This is the middle member of a two-step reduction, 16:1 in all, between a friction drive and a snow blower's axle. Positions run along its own axis from a datum face.

- It turns on a fixed 14 mm rod, on a bronze bush 16 mm outside and 20 mm long that is pressed into it. Clips on the rod leave it from -14.2 to 9.2 mm.
- Input: a pinion of 14 teeth, module 2, 20°, 70.1 mm away, covering 0 to 9.5 mm; 5 N m.
- Output: a gear of 56 teeth, module 2, 20°, 70.1 mm away, from -14 to -2 mm. It must receive 80 N m.
- Both directions of turning; grease; -20 °C.
- 20,000 a year.

Each step is 4:1, so the part needs 56 teeth to meet the input pinion and 14 to drive the output gear. Making both in one piece saves a joint that would carry 20 N m.

The small teeth are the hard-worked ones: 20 / 0.014 = 1,430 N, or about 216 MPa in bending over the output gear's 12 mm face. I use sintered steel, hardened. The press forms both sets of teeth at once, with no room needed for a cutter between them.

The large gear is 9 mm wide. The small one is 14 mm long, 2 mm more than its mate, because the output gear's rim reaches in past the large teeth and must clear their side. Five 24 mm holes in the web save about 140 g of powder.

Between the 16 mm bore and the small teeth's roots 3.5 mm of wall remains. The bore is ground after hardening, so that the bush sits true.

CAD program (CadQuery, mm):

```python
"""Cluster gear."""

from math import acos, atan2, cos, degrees, dist, pi, radians, sin, tan
import cadquery as cq

DISC_FACE = 433
DISC_Z = 238
FRICTION_R = 60
RELEASE = 2
HEX_AT = (DISC_FACE + RELEASE + FRICTION_R, DISC_Z)
AXLE_AT = (550, 178)
GEAR_M = 2
PINION_TEETH = 14
GEAR_TEETH = 56
GEAR_X = 104
FIRST_X = 118
FIRST_W = 9


def polar(r, angle):
    return r * cos(radians(angle)), r * sin(radians(angle))


def teeth(m, count, backlash, phase=0):
    """The outline of an involute gear, with a tooth at the angle phase."""
    pitch, pressure = m * count / 2, radians(20)
    base, root, tip = pitch * cos(pressure), pitch - 1.25 * m, pitch + m

    def roll(r):
        a = acos(min(base / r, 1))
        return tan(a) - a

    def half(r):
        return degrees(pi / 2 / count - backlash / 2 / pitch + roll(pitch) - roll(r))

    low, step = root + 0.4 * m, 360 / count
    middle = (low + tip) / 2
    foot = min(half(low) + degrees(0.42 * m / root), step / 2 - 0.2)
    corner_r, corner = root + 0.14 * m, half(low) + degrees(0.14 * m / root)

    outline = cq.Workplane("XY").moveTo(*polar(root, phase - foot))
    for k in range(count):
        a = phase + k * step
        outline = (
            outline
            .threePointArc(polar(corner_r, a - corner), polar(low, a - half(low)))
            .threePointArc(polar(middle, a - half(middle)), polar(tip, a - half(tip)))
            .lineTo(*polar(tip, a + half(tip)))
            .threePointArc(polar(middle, a + half(middle)), polar(low, a + half(low)))
            .threePointArc(polar(corner_r, a + corner), polar(root, a + foot))
            .lineTo(*polar(root, a + step - foot))
        )
    return outline.close()


def bearing_to(a, b):
    return degrees(atan2(b[1] - a[1], b[0] - a[0]))


MESH = GEAR_M * (PINION_TEETH + GEAR_TEETH) / 2 + 0.1
SPAN = dist(HEX_AT, AXLE_AT)
COUNTER_DX, COUNTER_DY = polar(MESH, bearing_to(HEX_AT, AXLE_AT) - degrees(acos(SPAN / 2 / MESH)))
COUNTER_AT = (HEX_AT[0] + COUNTER_DX, HEX_AT[1] + COUNTER_DY)


def wheel_blank(phase, width):
    """The large gear, lightened by five holes."""
    return (
        teeth(GEAR_M, GEAR_TEETH, 0.25, phase=phase + 180 / GEAR_TEETH)
        .polarArray(34, 0, 360, 5)
        .circle(12)
        .extrude(width)
    )


GEAR_BORE = 16  # H7, for an ISO 3547 bush

wheel = wheel_blank(bearing_to(COUNTER_AT, HEX_AT), FIRST_W)
pinion = teeth(
    GEAR_M, PINION_TEETH, 0.25, phase=bearing_to(COUNTER_AT, AXLE_AT)
).extrude(GEAR_X - FIRST_X)

result = (
    wheel.union(pinion)
    .faces(">Z")
    .workplane(origin=(0, 0, 0))
    .hole(GEAR_BORE)
)
```
